Eight of these are needed each year. The part closes one end of a welded digging drum and takes the drive's torque into it. Datum: the drum's axis.

- Two scoops of 2 mm 5052 aluminium, half a turn apart, end against it. Each is rolled to an outside radius of 101 mm about a point 14 mm off the axis.
- Ahead of each scoop a flat seat, 115 mm from the axis and 26 mm long, carries a blade. The blade's heel stops 1 mm short of the curve.
- The blade overhangs the scoop's end by 7 mm and must cut wider than the drum.
- The drive's cup enters the drum with a 113.8 mm body. Its flange has six M5 clearance holes on 150 mm.
- Peak torque 191 N m, in abrasive soil.

Scoops of 5052 call for a plate that welds to them, so this is 5052-H32 too, cut flat by laser.

Its thickness is settled from two sides. The blade overhangs by 7 mm, so a 5 mm plate stays 2 mm inside the cut. The same 5 mm gives an M5 screw one diameter of thread: 191 N m at 75 mm is 2.55 kN, or 424 N on each of six.

The outline follows both scoops at a radius of 103 mm, which leaves a 2 mm land for the weld. That land starts just behind the blade's heel. Under the blade the edge stays 0.2 mm below the seat, so the blade lies on its seat and not on the plate.

The 114 mm hole for the cup and the six threads are finished after welding, when the drum has stopped moving.

The model, in CadQuery:

```python
"""Drum drive end."""

import cadquery as cq

LIP_R = 115
LIP_LEN = 26
SCOOP_R = 101
DRUM_END_T = 5
DRUM_CUP_BODY = 114
DRUM_CUP_PCD = 150


def drum_plate(turns, t):
    """The outline of a pair of scoops at each of these turns, with a land for the weld that begins behind the blade's heel."""
    top, r, centre = LIP_R - 0.2, SCOOP_R + 2, LIP_R - SCOOP_R
    lobe = (
        cq.Workplane("XY")
        .moveTo(0, centre + r)
        .threePointArc((r, centre), (0, centre - r))
        .lineTo(-LIP_LEN, 0)
        .lineTo(-LIP_LEN, top)
        .lineTo(0, top)
        .close()
        .extrude(t)
    )
    plate = cq.Workplane("XY")
    for turn in turns:
        for half_turn in (0, 180):
            plate = plate.union(lobe.rotate((0, 0, 0), (0, 0, 1), turn + half_turn))
    return plate


result = (
    drum_plate([0], DRUM_END_T)
    .cut(cq.Workplane("XY").circle(DRUM_CUP_BODY / 2).extrude(DRUM_END_T))
    .cut(
        cq.Workplane("XY")
        .polarArray(DRUM_CUP_PCD / 2, 30, 360, 6)
        .circle(5 / 2)
        .extrude(DRUM_END_T)
    )
)
```
